To bend or twist a robot's wrist, this pinion drives a 48-tooth bevel wheel of module 1.6 and profile shift −0.35, whose axis crosses its own at 90°. All distances run back along the pinion's axis from that crossing point. A 12 mm bore needle bearing, 24 mm outside with an inner ring 17.5 mm wide, starts at 42 mm; a 10 × 26 × 8 mm ball bearing starts at 68, and a sleeve of 10.1 mm bore fills the 8.5 mm between their inner rings. A driven spur wheel with a 10 mm bore and a 3 mm keyway occupies 76 to 98. The pinion passes 15 N m at peak, greased and reversing. Production takes 2,400 a year, two for each robot.

Twelve teeth give 4:1, with a shift of +0.35 against undercut. The face is 8 mm wide, and its mean radius is 8.6 mm, so 15 N m puts 15 / 0.0086 = 1.74 kN on the teeth, or 1.85 kN with the separating force.

The teeth overhang their bearings. The needle row stands about 12.5 mm behind them and the ball bearing 25 mm further back, so the needles take 1.85 × 37.5 / 25 = 2.8 kN. The 12 mm seat is therefore kept close behind the teeth.

The piece is turned from 16MnCr5 bar, then its teeth are milled with spherical involute flanks. The narrowest tooth space is 1.04 mm, enough for a 1 mm cutter. After case hardening, the bearing seats are ground.

A 15 mm collar ends at 42 mm. From there the shaft steps down from 12 to 10 mm and ends in an M8 thread. One nut at 98 mm clamps wheel, bearings and sleeve against the collar, while a key carries the torque.

CAD program (CadQuery, mm):

```python
"""Bevel pinion."""

import math
import cadquery as cq

LEAD_IN = 0.3
SNUG = 0.01
KEY_DEPTH = 1.8  # DIN 6885: in the shaft

WRIST_BEVEL = (1.6, 12, 48, 0.35)
BEVEL_FACE = 8
BEVEL_CUTTER = 1
BEVEL_BACKLASH = 0.015
BEVEL_SHAFT = [(15, 40, 42), (12 + SNUG, 42, 59), (10 + SNUG, 59, 97.5), (6.2, 97.5, 100), (8, 100, 108)]
BEVEL_KEY = (3, 81, 93)

module, count, mate, shift = WRIST_BEVEL
cone = math.atan2(count, mate)
reach = math.hypot(module * count / 2, module * mate / 2)


def on_cone(height):
    """A point (r, z) on the back cone of the gear, whose apex is the origin; height from the pitch cone."""
    return module * count / 2 + height * math.cos(cone), module * mate / 2 - height * math.sin(cone)


# The blank's outline over the teeth: toe tip, heel tip, heel root. The toe is flat.
low, high = on_cone(module * (shift - 1.5)), on_cone(module * (shift + 1))
tip = tuple(c * (1 - BEVEL_FACE / reach) for c in high)
toe = tip[1] / low[1]  # the size of a tooth where its root runs out, against that at the heel


def bevel_flank(steps=8):
    """One side of a tooth space at the heel, as (height, across): the root, which narrows toward the toe to just over the cutter's width, and from there up a spherical involute of 20 degrees."""
    pressure = math.radians(20)
    base = math.asin(math.sin(cone) * math.cos(pressure))
    half_space = (math.pi / 2 - 2 * shift * math.tan(pressure) + BEVEL_BACKLASH / module) / count

    def rolled(height):
        return math.acos(min(1, math.cos(cone + math.atan(height / reach)) / math.cos(base)))

    def involute(roll):
        return roll / math.sin(base) - math.atan(math.tan(roll) / math.sin(base))

    def point(roll):
        slant, turn = math.acos(math.cos(roll) * math.cos(base)), half_space + involute(roll) - involute(rolled(0))
        x, y, z = math.sin(slant) * math.cos(turn), math.sin(slant) * math.sin(turn), math.cos(slant)
        depth = x * math.sin(cone) + z * math.cos(cone)
        return (x * math.cos(cone) - z * math.sin(cone)) * reach / depth, y * reach / depth

    start, end = (rolled(module * (shift + k)) for k in (-1, 1.1))
    flank = [point(start + (end - start) * k / steps) for k in range(steps + 1)]
    return [(module * (shift - 1.25), 0.52 * BEVEL_CUTTER / toe), *flank]


def tooth_space(flank, size):
    """The outline of a tooth space, square to the pitch cone, at a size against that at the heel."""
    left, right = ([(h * size, side * w * size) for h, w in flank] for side in (1, -1))
    normal = cq.Vector(math.sin(cone), 0, math.cos(cone))
    plane = cq.Plane(origin=normal * (reach * size), xDir=(math.cos(cone), 0, -math.sin(cone)), normal=normal)
    return (
        cq.Workplane(plane)
        .moveTo(*left[0])
        .lineTo(*left[1])
        .spline(left[2:-1], includeCurrent=True)
        .lineTo(*left[-1])
        .lineTo(*right[-1])
        .lineTo(*right[-2])
        .spline(right[-3:0:-1], includeCurrent=True)
        .lineTo(*right[0])
        .close()
        .val()
    )


def step(d, z0, z1):
    return cq.Workplane("XY", origin=(0, 0, z0)).circle(d / 2).extrude(z1 - z0)


# Blank: the toothed cone and the shaft, with its outer corners chamfered
gear = (
    cq.Workplane("XZ")
    .polyline([(0, tip[1]), tip, high, low, (BEVEL_SHAFT[0][0] / 2, 41), (0, 41)])
    .close()
    .revolve(360, (0, 0, 0), (0, 1, 0))
)
collar, seat, journal, neck, head = (step(*s) for s in BEVEL_SHAFT)
gear = (
    gear.union(collar.edges("%CIRCLE").chamfer(LEAD_IN))
    .union(seat.faces(">Z").edges().chamfer(LEAD_IN))
    .union(journal.faces(">Z").edges().chamfer(LEAD_IN))
    .union(neck)
    .union(head.edges("%CIRCLE").chamfer(LEAD_IN))
)

# Keyseat
width, z0, z1 = BEVEL_KEY
gear = gear.cut(
    cq.Workplane("YZ", origin=(10 / 2 - KEY_DEPTH, 0, (z0 + z1) / 2))
    .slot2D(z1 - z0, width, 90)
    .extrude(KEY_DEPTH + 1)
)

# The teeth stand a quarter pitch off +x, so that any two gears mesh when their x axes meet.
flank = bevel_flank()
flank.append((flank[-1][0] + module, flank[-1][1] + module / 2))
cutter = cq.Workplane(obj=cq.Solid.makeLoft([tooth_space(flank, size) for size in (toe - 0.04, 1.01)], True))
for k in range(count):
    gear = gear.cut(cutter.rotate((0, 0, 0), (0, 0, 1), 360 * (k - 0.25) / count))

result = gear
```
